A 3 mm fibre cable ends in a small metal plug. This piece passes the cable's pull to the plug's housing and keeps it off the glass. In mm: x from the plug's tip, on the cable's axis.

- Housing: a slot from x 63.9 to 65.5, 4.7 wide with rounded corners, open to one side, then a 1.5 thick rear wall with a 3.1 wide opening.
- Cable: eight fibres in a 1 mm bundle pass through and are potted here; the pulling yarn, and a jacket 0.4 thick when clamped, go on the outside.
- A ring closed from x 68.2 to 76 clamps yarn and jacket.
- A boot's lip needs a 3 mm round neck between wall and ring.
- Pull 125 N; it must not turn in the housing.
- 200,000 a year.

The pull enters through the yarn and leaves through the rear wall, so the part is a stem with a flange. The flange is 4.6 mm square and 1.5 thick: square so that it can't turn in its slot, with 0.8 corners.

The 3 mm barrel, from x = 68.2 to 72.2, is knurled to hold the yarn. Behind it the stem tapers to a 2 mm spigot, which backs the jacket so the ring has something firm to press on.

A 1.3 mm bore passes the bundle. At the front it opens to a cup 1.6 across and 4 deep, which takes the potting. Its mouth is flared so the fibres meet no sharp edge. The neck around the cup keeps 5.1 mm² of metal, and 125 N makes 25 MPa there.

Brass C260 is ductile enough to be headed from wire, with the spigot extruded. The flange is then trimmed square and the bore drilled, which wastes far less metal than turning.

The part in FreeCAD (millimetres):

```python
"""Cable anchor. The yarn lies on its knurled barrel, and its spigot backs the jacket."""

import FreeCAD as App
import Part
from FreeCAD import Vector

length = 67
lead_in = 0.3
rear_wall = 1.5
cable_d = 3
flange_l, flange_w, flange_r, barrel_end, spigot_x, spigot_d, anchor_end = 1.5, 4.6, 0.8, 72.2, 73, 2, 76
anchor_bore, cup_d, cup_l = 1.3, 1.6, 4  # the cup takes the potting
flange_x = length - rear_wall - flange_l

axis = Vector(1, 0, 0)
front = Vector(flange_x, 0, 0)

cup = [
    Part.makeCone(cup_d / 2 + lead_in, cup_d / 2, lead_in, front, axis),
    Part.makeCylinder(cup_d / 2, cup_l, front, axis),
]
stem = [
    Part.makeCylinder(cable_d / 2, barrel_end - flange_x, front, axis),
    Part.makeCone(cable_d / 2, spigot_d / 2, spigot_x - barrel_end, Vector(barrel_end, 0, 0), axis),
    Part.makeCylinder(spigot_d / 2, anchor_end - spigot_x, Vector(spigot_x, 0, 0), axis),
]

bore = Part.makeCylinder(anchor_bore / 2, anchor_end - flange_x, front, axis).multiFuse(cup)

flange = Part.makeBox(flange_l, flange_w, flange_w, Vector(flange_x, -flange_w / 2, -flange_w / 2))
flange = flange.makeFillet(
    flange_r,
    [e for e in flange.Edges if abs(e.tangentAt(e.FirstParameter).x) > 0.99],
)
anchor = flange.multiFuse(stem).cut(bore).removeSplitter()

result = anchor
Part.show(result)
```
